In a toy's open, dry gearbox, a single-start worm of module 0.5 and 20 degrees pressure angle has to turn an axle at 1/42 of its speed. The worm is 6 mm outside, with its thread thinned by 0.2 mm to accept straight teeth, and its axis crosses 13.15 mm from the axle's. Along the 3 mm axle, from the middle of the teeth, a knurled seat of 3.1 mm mean diameter runs from −0.3 to +3.7 mm, followed by a 3.8 mm collar to +4.5 mm; a spacer bears on the other side at −0.8 mm, walls stand 5 mm to each side and a floor 12 mm below, and the stalled motor brings 88 mN·m to the axle. Yearly need: 5,000, pushed on by hand.

The ratio fixes 42 teeth, and at module 0.5 that makes a wheel 22 mm outside, 1 mm clear of the floor. Acetal runs dry against a plastic worm, and moulding gives the teeth at once. They are straight, so the wheel leaves the tool without turning.

A stall loads a tooth with 88 / 10.5 = 8.4 N. At 1.6 mm thick that is 8.4 / (1.6 × 0.5 × 0.38) = 28 MPa, under half of the material's strength. The gaps end in a full round to keep the root free of sharp corners.

Such a thin disc would wobble on the axle, so a 6 mm hub extends it by 3.7 mm. Its bore of 3.05 mm slides over the plain rod and is tight on the knurl. A recess of 4 mm, 0.8 mm deep, takes the collar inside the hub's end, so the stop uses no extra width between the walls.

The part in CadQuery (millimetres):

```python
"""Worm wheel. z = 0 is the face against the spacer, so the middle of the teeth lies at z = 0.8; the hub points to +z, toward the collar."""

from math import acos, cos, degrees, radians, sin, tan
import cadquery as cq

MODULE = 0.5
TEETH = 42
PRESSURE_ANGLE = 20
ROOT_DEPTH, ROOT_ROUND = 1.3 * MODULE, 0.4 * MODULE  # the wheel's gaps end in a full round of this height
WHEEL_T = 1.6
HUB_D, HUB_L = 6, 3.7
KNURL_D = 3.1
WHEEL_PRESS = 0.05  # on that mean diameter; the bore slides freely along the plain rod
COLLAR_D, COLLAR_L = 3.8, 0.8  # the wheel's stop, sunk in the end of its hub
RUNNING = 0.2
LEAD_IN = 0.3  # on rod ends and bores
DRAFT = 1


def polar(radius, angle):
    return radius * cos(radians(angle)), radius * sin(radians(angle))


pitch_r = MODULE * TEETH / 2
base, root, tip = pitch_r * cos(radians(PRESSURE_ANGLE)), pitch_r - ROOT_DEPTH, pitch_r + MODULE


def involute(radius):
    angle = acos(base / radius)
    return degrees(tan(angle) - angle)


def flank(radius, middle, side):
    half = 90 / TEETH + involute(pitch_r) - involute(radius)
    return polar(radius, middle + side * half)


step, foot = 360 / TEETH, root + ROOT_ROUND
profile = cq.Workplane("XY").moveTo(*flank(foot, 0, -1))
for at in (k * step for k in range(TEETH)):
    profile = (
        profile
        .threePointArc(flank(pitch_r, at, -1), flank(tip, at, -1))
        .threePointArc(polar(tip, at), flank(tip, at, 1))
        .threePointArc(flank(pitch_r, at, 1), flank(foot, at, 1))
        .threePointArc(polar(root, at + step / 2), flank(foot, at + step, -1))
    )

wheel = (
    profile.close().extrude(WHEEL_T)
    .faces(">Z").workplane(origin=(0, 0, WHEEL_T))
    .circle(HUB_D / 2).extrude(HUB_L, taper=DRAFT)
    .edges(cq.selectors.NearestToPointSelector((0, 0, WHEEL_T))).fillet(WHEEL_T / 4)
)
wheel = (
    wheel
    .faces(">Z").workplane(origin=(0, 0, WHEEL_T + HUB_L))
    .hole(COLLAR_D + RUNNING, COLLAR_L)
    .faces(">Z").workplane(offset=-COLLAR_L, origin=(0, 0, WHEEL_T + HUB_L))
    .cskHole(KNURL_D - WHEEL_PRESS, KNURL_D + LEAD_IN, 90)
)

result = wheel
```
